One rib of a drone's wing, 300 a year. It holds the plastic skins to shape between the root and the next rib.

Datum: main spar's middle at this rib, x forward, z from the chord plane.

- Inside of the skins, up / down: 11.3 / 11.2 mm at x = -240; 28.4 / 25.5 at -71; 39.6 / 33.7 at 113; 15.8 / 13.4 at 287.
- Rear spar's front face: x = -240.6. A strip inside the leading edge begins at x = 287.5.
- Main spar: 4 mm plate, swept 12.5°, slotted from its top edge down to z = 0. A 4 x 10 mm cap lies along its front at the top.
- A 33 mm tube crosses at x = 52, z = 0.
- Stiffeners 6 mm square lie under the upper skin at x = -115 and 132.
- A 3 mm lead passes near x = -71.
- Load: 70 N of lift. -15 to 40 °C.

A flat outline with many cut-outs, lightly loaded: that is laser-cut plywood, 4 mm thick, which gives the skins an edge wide enough to bond to.

The outline lies 0.1 mm inside the skins for glue. It stops just behind the leading-edge strip and at the rear spar, so it is about 527 mm long.

The spar is slotted from above, so the rib is slotted from below up to the chord plane, and the two interlock. The spar crosses at 12.5°, so a 4 mm plate needs 4 / cos 12.5° + 4 x tan 12.5° = 5.0 mm; with play the slot is 5.2 mm. Notches in the top edge take the cap and both stiffeners.

The tube's hole is 33.2 mm. Six more holes, 16 to 48 mm, save weight and leave at least 5 mm of wood above and below. The lead uses the 36 mm one at x = -71.

CAD program (CadQuery, mm):

```python
"""Inner rib.

x runs forward, y up from the chord plane, z through the thickness. The brief's datum, the main spar's middle, lies at x = 436.1 here.
"""

import math
import cadquery as cq

UPPER = 1
LOWER = -1
BELLY = 126
SKIN = 1.2
BOND = 0.1
SEAM = 0.5
PLAY = 0.2
NOSE_STRIP_DEPTH = 13
ROOT_Y = 300
TIP_Y = 1036
ROOT_LE, ROOT_TE, LE_SWEEP, TE_SWEEP = 828, 43, 33, 7
ROOT_HIGH, TIP_HIGH = {UPPER: 47, LOWER: 40}, {UPPER: 14, LOWER: 13}  # no washout
CREST, WEDGE, WEDGE_ANGLE, TE_RADIUS = 0.28, 122, 4.5, 2
FOIL_STEPS = (0, 0.08, 0.18, 0.3, 0.45, 0.62, 0.8, 1, 1.2, 1.4, 1.6, 1.8, 2)
THIN_PLY = 4
JOINER_X = 488
SLEEVE_D = 33
RIB_HOLES = [(235, 16), (290, 24), (365, 36), (550, 44), (610, 48), (665, 36)]  # x, diameter
SPAR_ROOT_X, SPAR_SWEEP = 466, 12.5
CAP_H = 10
STRINGER, STRINGERS = 6, {"Front stringer": 0.95, "Rear stringer": 1.62}  # place on the aerofoil
REAR_SPAR_W = 15
ELEVON_CHORD = 117
HINGE_GAP = 2.6


def tan(angle):
    return math.tan(math.radians(angle))


def leading(y):
    return ROOT_LE - (y - ROOT_Y) * tan(LE_SWEEP)


def trailing(y):
    return ROOT_TE + (y - ROOT_Y) * tan(TE_SWEEP)


def hinge_line(y, ahead=0.0):
    return trailing(y) + (ELEVON_CHORD + ahead) / math.cos(math.radians(TE_SWEEP))


def spar_line(y):
    return SPAR_ROOT_X - (y - ROOT_Y) * tan(SPAR_SWEEP)


def wedge_high(distance):
    """Half the thickness of the straight rear part, so far ahead of the trailing edge."""
    return TE_RADIUS + (distance - TE_RADIUS) * tan(WEDGE_ANGLE)


def foil_line(y, side, t):
    """A point (x, height) of the aerofoil, from the leading edge (t = 0) over the crest (1) to the wedge (2)."""
    high = ROOT_HIGH[side] + (TIP_HIGH[side] - ROOT_HIGH[side]) * (y - ROOT_Y) / (TIP_Y - ROOT_Y)
    nose = CREST * (leading(y) - trailing(y))
    if t <= 1:
        return cq.Vector(leading(y) - nose * t * t, high * (1.5 * t - 0.5 * t ** 3))
    u, run = t - 1, leading(y) - nose - trailing(y) - WEDGE
    return cq.Vector(leading(y) - nose - run * u,
                     high + (wedge_high(WEDGE) - high) * u * u * (3 - 2 * u) - run * tan(WEDGE_ANGLE) * u * u * (u - 1))


def foil_point(y, side, t, inset):
    """The same, inset under the skin."""
    point = foil_line(y, side, t)
    way = (foil_line(y, side, min(t + 0.001, 2)) - foil_line(y, side, max(t - 0.001, 0))).normalized()
    out = cq.Vector(way.y, -way.x) if t else cq.Vector(1, 0)
    slope = (foil_line(y + 1, side, t) - point).dot(out)
    return point - out * (inset * math.hypot(1, slope))


def foil_height(x, y, side, inset):
    low, high = 0, 2
    for _ in range(24):
        t = (low + high) / 2
        low, high = (t, high) if foil_point(y, side, t, inset).x > x else (low, t)
    return foil_point(y, side, t, inset).y


def foil(y, side, inset):
    """The points and end tangents of the upper or lower outline's curved front at y."""
    points = [foil_point(y, side, t, inset) for t in FOIL_STEPS]
    points = [(points[0].x, 0), *((p.x, side * p.y) for p in points[1:])]
    run = foil_line(y, side, 1).x - foil_line(y, side, 2).x
    ends = [(0, points[1][1] / FOIL_STEPS[1]), (-run, -side * run * tan(WEDGE_ANGLE))]
    return points, ends


def window(x, bottom, width, height):
    """A slot with its play, for a tab, rail or batten whose underside lies at bottom."""
    return (cq.Workplane("XY").center(x, bottom + height / 2)
            .rect(width + PLAY, height + PLAY).extrude(THIN_PLY))


def crossing(spar_t, rib_t):
    """The width of a slot in one of two plates that cross at the spar's sweep."""
    return spar_t / math.cos(math.radians(SPAR_SWEEP)) + rib_t * tan(SPAR_SWEEP)


def stringer_line(name, y):
    """The middle of a stringer's top (x, height) at y on the left wing."""
    return foil_point(y, UPPER, STRINGERS[name], SKIN + 1.5 * BOND)


def spar_edge(y, side, ahead=0):
    """How far from the chord plane a plate along the spar, or so far ahead of it, meets the skin."""
    return min(foil_height(spar_line(y) + ahead + d, y, side, SKIN + BOND) for d in (-THIN_PLY / 2, THIN_PLY / 2))


y, thickness = 435, THIN_PLY  # middle y, thickness
inner, outer, slot = y - thickness / 2, y + thickness / 2, crossing(THIN_PLY, thickness)
rear = hinge_line(outer, HINGE_GAP + REAR_SPAR_W) + 0.05
nose_x = leading(outer) - NOSE_STRIP_DEPTH / math.cos(math.radians(LE_SWEEP)) - SEAM

# The section inside the skins, cut off square at the rear spar and the nose strip
upper, upper_ends = foil(outer, UPPER, SKIN + BOND)
lower, lower_ends = foil(outer, LOWER, SKIN + BOND)
result = (
    cq.Workplane("XY")
    .spline(upper, tangents=upper_ends, parameters=FOIL_STEPS, scale=False)
    .lineTo(*lower[-1])
    .spline(lower, tangents=lower_ends, parameters=FOIL_STEPS, scale=False)
    .wire()
    .extrude(thickness)
    .intersect(
        cq.Workplane("XY", origin=(rear, 0, 0))
        .box(nose_x - rear, 2 * BELLY, thickness, centered=(False, True, False))
    )
)

# Round holes, and the joiner's sleeve
holes = cq.Workplane("XY").moveTo(JOINER_X, 0).circle((SLEEVE_D + PLAY) / 2)
for x, diameter in RIB_HOLES:
    holes = holes.moveTo(x, 1).circle(diameter / 2)
result = result.cut(holes.extrude(thickness))

# Slots for the spar and its cap
result = result.cut(window(spar_line(y), -BELLY, slot, BELLY))
result = result.cut(
    window(spar_line(y) + crossing(THIN_PLY + BOND, 0), spar_edge(outer, UPPER, THIN_PLY) - CAP_H, slot, BELLY)
)

# Slots for the stringers
for strip_name in STRINGERS:
    a, b = stringer_line(strip_name, inner), stringer_line(strip_name, outer)
    result = result.cut(window((a.x + b.x) / 2, b.y - STRINGER - SEAM, STRINGER + 1.5 + a.x - b.x, BELLY))
```
